We need the barrel for a hand pump that works at 72 MPa. It fits a stepped hole in a steel body; heights are from the floor of its seat. The seat is 12 mm in diameter up to 6 mm, then opens out to an M14 × 1 thread from 8.2 to 17.5 mm, where the body's top face lies. Below the floor an 8.5 mm hole holds the oil.

The plunger is 6.98 mm in diameter and moves 9.5 mm. Its own seal sweeps from 2.3 to 15 mm and enters from above at assembly. At the bottom of the stroke the plunger's shoulder must land on the barrel at 19.3 mm, with up to 5.8 kN. At the top, a snap ring of 0.8 mm wire round the plunger must stop against the barrel, with the wire's centre at height 0. No oil may pass outside the barrel. 4,000 a year.

The plunger rubs here on every stroke, so the barrel is 16MnCr5, turned, case-hardened and ground. One 7 mm bore, straight from 1.6 to 18.3 mm, both guides the plunger and carries its seal.

An 11.97 mm pilot centres the barrel in the seat. Its groove, 9.6 mm in diameter and 3.2 mm wide, holds a 1.5 mm O-ring squeezed 20%, with a 1.2 mm backup ring above. Oil pushes the barrel up with (113 − 38) × 72 = 5.4 kN. About 7 mm of M14 × 1 thread holds that at roughly 36 MPa in shear.

The underside has a 45 degree cone that catches the snap ring and keeps it in its groove. The top is flared to let the plunger's seal in. A 12 mm hexagon stands 1.8 mm above the body for a spanner, and its end face is the plunger's lower stop.

CAD program (OpenSCAD, mm):

```openscad
// Gland.

$fn = 96;

FLAT = 22;
PUMP_D = 7;
GLAND_FLOOR = 4.5;
PILOT_D = 12;
SEAL_GROOVE_W = 3.2;
SEAL_DEPTH = 1.2;

// the pump's barrel: one bore guides the plunger from end to end
GLAND_D = 14;
GLAND_LENGTH = 19.3;
GLAND_NOSE = 9.5;
GLAND_AF = 12;

eps = 0.01;

// turned shapes are lists of [height, diameter]
GLAND = [
    [0, PILOT_D - 0.8],
    [0.6, PILOT_D - 0.03],
    [GLAND_NOSE, PILOT_D - 0.03],
    [GLAND_NOSE + 1, GLAND_D],
    [GLAND_LENGTH - 0.3, GLAND_D],
    [GLAND_LENGTH, GLAND_D - 2]
];
GLAND_GROOVE = [1.8, 1.8 + SEAL_GROOVE_W, PILOT_D - 2 * SEAL_DEPTH];
RING_WIRE = 0.8;
RING_SEAT = [
    [-eps, PUMP_D + sqrt(2) * RING_WIRE],
    [0, PUMP_D + sqrt(2) * RING_WIRE],
    [RING_WIRE / sqrt(2) - 0.1, PUMP_D + 0.2],
    [1.4, PUMP_D + 0.2],
    [1.6, PUMP_D]
];
GLAND_MOUTH = [
    [GLAND_LENGTH - 1, PUMP_D],
    [GLAND_LENGTH, PUMP_D + 1.2],
    [GLAND_LENGTH + eps, PUMP_D + 1.2]
];

// The solid of revolution under a turned shape.
module turned(shape) {
    rotate_extrude()
        polygon(concat(
            [[0, shape[0][0]]],
            [for (p = shape) [p[1] / 2, p[0]]],
            [[0, shape[len(shape) - 1][0]]]
        ));
}

module groove(start, end, d) {
    translate([0, 0, start])
        linear_extrude(end - start)
            difference() {
                circle(r = 30);
                circle(d = d);
            }
}

module hexagon() {
    translate([0, 0, FLAT - GLAND_FLOOR])
        linear_extrude(GLAND_LENGTH)
            difference() {
                circle(r = GLAND_D);
                circle(d = 2 * GLAND_AF / sqrt(3), $fn = 6);
            }
}

module gland() {
    difference() {
        turned(GLAND);
        turned(concat(RING_SEAT, GLAND_MOUTH));
        groove(GLAND_GROOVE[0], GLAND_GROOVE[1], GLAND_GROOVE[2]);
        hexagon();
    }
}

gland();
```
